A single shaft carries the rotor of an oil motor and the impeller of a water pump. Datum: the shoulder behind the impeller, z = 0, positive towards the motor.

- Impeller hub: bore 12.7 mm, from z = −20 to 0; Woodruff key 404 at z = −10; 3/8-24 cap nut in front, tightened to 12 N m.
- Water seal and slinger: 5/8 in, between z = 0 and 44.
- Ball bearing, 15.875 mm bore, pressed on from the impeller end: z = 49.5 to 60.6.
- Retaining rings 0.9 mm thick, at z = 48.6 and 81.3, hold the bearing stack with 0.1 mm of float.
- Oil lip seal: z = 67.8 to 74.1.
- Needle bearings without inner rings: centred at z = 92.4 and 125.3.
- Rotor: centred at z = 108.9, driven by a 4 × 12 mm pin lying along the shaft.
- Loads: 18 N m; 6.9 kN sideways at the rotor; 5,600 rpm.
- Water at one end, oil at the other. Yearly need: 4,000.

Needles roll directly on this shaft and water reaches its nose, so it must be both hard and stainless: 440C, turned, induction hardened on the running lands and ground. The thread stays soft.

The side load bends it most at the rotor: 6.9 kN × 33 mm / 4 = 57 N m. The round section left beside the 2 mm deep pin seat is 13.9 mm, which gives about 217 MPa. In torsion the key seat is the weak place. The largest circle beside it is 9.1 mm, giving about 121 MPa at 18 N m.

The ball bearing has to pass the water seal's land, so that land is ground to 15.85 mm and only the bearing's own 11 mm seat is 15.885 mm. The ring grooves are 1.0 mm wide for 0.9 mm rings, which gives the float. An 8 mm relief behind the thread lies inside the hub, so the nut can pull the hub hard against the shoulder.

The part in build123d (millimetres):

```python
"""Shaft."""

from build123d import *

UNF_3_8 = (9.53, 1.058, 8.5)
BOX_Z = 47.5
BODY_L = 55
HOUSING_T = 12.7
SHAFT_D = 15.875
BALL_W = 11.11
BALL_Z = 2
BALL_GRIP = 0.01
NEEDLE_W = 19.05
CARTRIDGE_Z = BALL_Z + BALL_W
CARTRIDGE_L = 13.5
SPACER_T = 2
THRUST_T = 5.15
HOUSING_Z = BOX_Z + BODY_L
END_Z = HOUSING_Z + HOUSING_T
SPACER_Z = BOX_Z + CARTRIDGE_Z + CARTRIDGE_L
NOSE_D = 12.7
NOSE_PLAY = 0.03
NOSE_Z = -30
HUB_L = 20
SHAFT_END = END_Z + NEEDLE_W
SEAL_D, CLIP_T = 15.85, 0.9  # the ball bearing slides freely over the water seal's land
CLIP_Z = (BOX_Z + BALL_Z - CLIP_T, SPACER_Z + SPACER_T + THRUST_T)
SHAFT_GROOVES = [(14.9, z - 0.1, CLIP_T + 0.1) for z in CLIP_Z]  # the stack between the rings has 0.1 of end float
KEY_D = 12.7
KEY_W = 3.18
KEY_X = 9.13
KEY_Z = -10
PIN_D = 4
PIN_SEAT = 11
PIN_Z = HOUSING_Z + HOUSING_T / 2


def outline(*corners):
    """A face through (x, y) or (x, y, corner radius)."""
    with BuildSketch() as s:
        Polygon(*[c[:2] for c in corners], align=None)
        for x, y, r in (c for c in corners if len(c) == 3):
            fillet(s.vertices().sort_by_distance((x, y, 0))[0], r)
    return s.sketch


def turned(*corners):
    """A round body from its half section in (radius, z)."""
    with BuildPart() as p:
        with BuildSketch(Plane.XZ):
            add(outline(*corners))
        revolve(axis=Axis.Z)
    return p.part


def solid(*corners):
    """The same, filled to the axis."""
    return turned((0, corners[0][1]), *corners, (0, corners[-1][1]))


def ring(outside, bore, height, z=0):
    return turned((bore / 2, z), (outside / 2, z), (outside / 2, z + height), (bore / 2, z + height))


def shaft_profile(stock=0):
    thread, nose, r = UNF_3_8[0] / 2, (NOSE_D - NOSE_PLAY) / 2 + stock, SHAFT_D / 2 + stock
    return [(thread - 0.8, NOSE_Z), (thread, NOSE_Z + 0.8), (thread, 2.5 - HUB_L), (nose - 0.4, 2.5 - HUB_L), (nose, 2.9 - HUB_L), (nose, 0),
            (SHAFT_D / 2 - 0.3, 0), (r, 0.8 + 3 * stock), (r, SHAFT_END - 0.8 - 2 * stock), (SHAFT_D / 2 - 0.4, SHAFT_END)]


NOSE_RELIEF = (8, -HUB_L, 2.5)

with BuildPart() as p:
    add([solid(*shaft_profile()), ring(SHAFT_D + BALL_GRIP, 0, BALL_W, BOX_Z + BALL_Z)])
    add([ring(20, root, width, z) for root, z, width in (NOSE_RELIEF, (SEAL_D, 0, CLIP_Z[0]), *SHAFT_GROOVES)], mode=Mode.SUBTRACT)
    with Locations((KEY_X, 0, KEY_Z)):
        Cylinder(KEY_D / 2, KEY_W, rotation=(90, 0, 0), mode=Mode.SUBTRACT)
    with Locations((SHAFT_D / 2, 0, PIN_Z)):
        Cylinder(PIN_D / 2, PIN_SEAT, mode=Mode.SUBTRACT)
        with Locations((0, 0, -PIN_SEAT / 2), (0, 0, PIN_SEAT / 2)):
            Sphere(PIN_D / 2, mode=Mode.SUBTRACT)

result = p.part
```
